- Turns a hind leg of a walking toy dog when a link pulls or pushes it. One design must serve left and right.
- Distances are from the toy's mid-plane along the hip axis.
- Pivot: a fixed steel dowel, 3 mm, ending at 18.
- Room: gearbox wall at 13.5. The torso shell's inner face is at 26.4, with a 13.3 mm hole round the axis.
- Link: steel, 1 mm thick, at 18.2 to 19.2. Its hole is 4.25 mm, centred 10 mm from the axis. Nothing else keeps it on sideways. In the walking swing its pull comes up to 35° off square to the lever.
- Leg: a round spigot of 12.9 mm comes through the shell's hole and ends at 21.4. Its end has six radial notches for teeth 0.9 mm high with 60° flanks, between radii 3.2 and 5.7 mm. One points to the link's hole.
- A shoulder screw (2 mm tapping thread, 5 mm long) holds the leg and its spring. Its 4 mm shoulder ends at 25.9.
- A forced leg clicks round at 0.35 N m.
- Swing ±12.5°, and up to 48° forward. 400,000 a year.

The load is small but the lever rubs on the dowel, the link, the shell and the gearbox wall. Acetal does all that with a little grease, and moulding gives the six teeth without further work.

I build it round a cup, 16 mm outside, that takes the leg's spigot. Its rim ends 0.2 mm short of the shell and is wider than the 13.3 mm hole, so a leg pulled outward bears there. From the cup's floor rise the teeth and a 4 mm post for the screw. On the other side a 6 mm hub runs on the dowel and ends 0.2 mm short of the gearbox, which takes a push inward.

At 0.35 N m the link pulls with up to 0.35/(0.010 × cos 35°) = 43 N. Averaged over 3.9 mm of dowel that is 3.7 MPa. But the link pulls at 18.7, beyond the dowel's end and 2.65 mm from the middle of the bearing. If the dowel alone keeps the lever straight, the bore's outer end sees 3.7 × (1 + 6 × 2.65/3.9) = 19 MPa from that pull. Acetal yields at about 65 MPa, so it bears this when a leg is forced. The link's pin is moulded on, 3.9 mm thick. It runs on to 0.7 mm from the gearbox wall, less than the link's thickness, so the link can't slip off and needs no clip.

The model, in CadQuery:

```python
"""Hip lever."""

import math
import cadquery as cq

WALL = 1.8
DRAFT = 0.7  # degrees
PIN_SCREW_L = 5
PIN_PILOT = 1.6
HIP_FLAT = 28.2
SPIGOT_D, SPIGOT_FLOOR, HUB_D, HUB_CUP, HUB_POST, HUB_TEETH = 13, 2.2, 6, 16, 4, (3.2, 5.7)
LEG_SPRING_L = 6.8
HUB_SHOULDER = 4.5
BOX_HALF = 13.5
CROSS_SHAFT = (3, 36)
RUN_FIT = 0.15
HIP_LEVER = 10
PIN_D = 4
LEVER_T = 2
HIP_LEVER_X = 19.4
FACE_TEETH = 6
TOOTH_H = 0.9
LEAD_IN = 0.4


def stud(at, root, tip, d, draft=DRAFT):
    """A round boss, pin or hole along Z, d across at its tip and wider toward its root."""
    length = abs(tip - root)
    way = cq.Vector(0, 0, math.copysign(1, tip - root))
    wide = d / 2 + length * math.sin(math.radians(draft))
    return cq.Workplane(obj=cq.Solid.makeCone(wide, d / 2, length, cq.Vector(*at, root), way))


def lead_in(at, mouth, way, d):
    """The chamfer of a bore that runs that way along Z."""
    return stud(at, mouth - 0.1 * way, mouth + LEAD_IN * way, d - 0.02, 60)


def hub_teeth(z):
    """They stand on a lever's floor and drive its leg, which clicks over their 60 degree flanks at 0.35 N m."""
    inner, outer = HUB_TEETH
    tooth = (
        cq.Workplane("YZ", origin=(inner, 0, z))
        .polyline([(-1.05, -0.3), (-0.35, TOOTH_H), (0.35, TOOTH_H), (1.05, -0.3)])
        .close()
        .extrude(outer - inner)
    )
    return [tooth.rotate((0, 0, 0), (0, 0, 1), 360 * k / FACE_TEETH) for k in range(FACE_TEETH)]


def lever_hub():
    """Runs on its cross shaft. Its cup bears inside the shell and takes the leg's spigot, its post takes the leg's screw."""
    arm, wall = HIP_LEVER_X, HIP_FLAT - WALL
    floor = arm + LEVER_T
    top = floor + SPIGOT_FLOOR + LEG_SPRING_L - HUB_SHOULDER
    hub = (
        stud((0, 0), arm, BOX_HALF + 0.2, HUB_D)
        .union(stud((0, 0), arm, wall - 0.2, HUB_CUP))
        .cut(stud((0, 0), wall, floor, SPIGOT_D + 0.2))
        .union(stud((0, 0), floor, top, HUB_POST))
    )
    for tooth in hub_teeth(floor):
        hub = hub.union(tooth)
    bore = cq.Workplane("XY").circle((CROSS_SHAFT[0] + RUN_FIT) / 2).extrude(CROSS_SHAFT[1] / 2 + 0.2)
    pilot = cq.Workplane("XY", origin=(0, 0, top)).circle(PIN_PILOT / 2).extrude(-PIN_SCREW_L - 0.6)
    return hub.cut(bore).cut(lead_in((0, 0), BOX_HALF + 0.2, 1, CROSS_SHAFT[0])).cut(pilot)


lever = (
    cq.Workplane("XY", origin=(HIP_LEVER - 1, 0, HIP_LEVER_X))
    .slot2D(2 + PIN_D + 3, PIN_D + 3)
    .extrude(LEVER_T)
    .union(lever_hub())
    .union(stud((HIP_LEVER, 0), HIP_LEVER_X, BOX_HALF + 0.7, PIN_D - 0.1))
)

result = lever
```
